This loose shelf holds folded clothes in the middle bay of a wardrobe, between uprights 430 mm apart. It rests on four 5 mm steel pins that stand 8 mm out of the uprights, 37 and 485 mm behind their front edges; each pin has an 8 mm collar, 0.8 mm thick, against the upright. The bay is 547 mm deep. The shelf carries 200 N spread over it and may sag 0.5% of its span. The owner moves it by hand to other pin holes, and it mustn't slide off when something is pulled forward. Production needs 20,000 a year, two for each wardrobe.

Sag sets the thickness. In 15 mm foil-faced MDF, 427 mm long and 499 mm deep, 200 N bends it 5 × 200 × 427³ / (384 × 2,500 × 140,000) = 0.6 mm. The limit is 2.1 mm, which leaves room for creep.

The length leaves 1.5 mm at each end, so the shelf drops in past the pin collars. That also keeps the pins from working out of their holes.

Four pockets in the underside drop over the pins. They are 6 mm wide, 2.5 mm deep and run 10 mm in from the ends, so the shelf can't slide forward until it is lifted. With band on its front edge it is 500 mm deep.

The part in CadQuery (millimetres):

```python
"""Shelf. Four pockets drop over the pins, so that it can't be pulled off them.

Origin: on the underside, in the middle of the banded front edge, 11 behind the uprights' front edges.
The band itself, from y = 0 to 1, is not drawn.
"""

import cadquery as cq

WIDTH = 1350
BOARD = 15
BAND = 1
INNER = WIDTH - 2 * BOARD
BAY = (INNER - 2 * BOARD) / 3
GRID = 32
SET_BACK = 37
SYSTEM_D = 5
ROW_Y = (SET_BACK, SET_BACK + 14 * GRID)
SHELF_D, SHELF_PLAY, POCKET_W, POCKET_L = 500, 1.5, 6, 7
SHELF_Y = (sum(ROW_Y) - SHELF_D) / 2
BOTH = (-1, 1)


def level_board(width, depth):
    return cq.Workplane("XY", origin=(0, BAND, 0)).box(
        width, depth - BAND, BOARD, centered=(True, False, False)
    )


half = BAY / 2 - SHELF_PLAY
pockets = (
    cq.Workplane("XY")
    .pushPoints([(s * half, y - SHELF_Y) for s in BOTH for y in ROW_Y])
    .slot2D(2 * POCKET_L + POCKET_W, POCKET_W)
    .extrude(SYSTEM_D / 2)
)
shelf = level_board(2 * half, SHELF_D).cut(pockets)

result = shelf
```
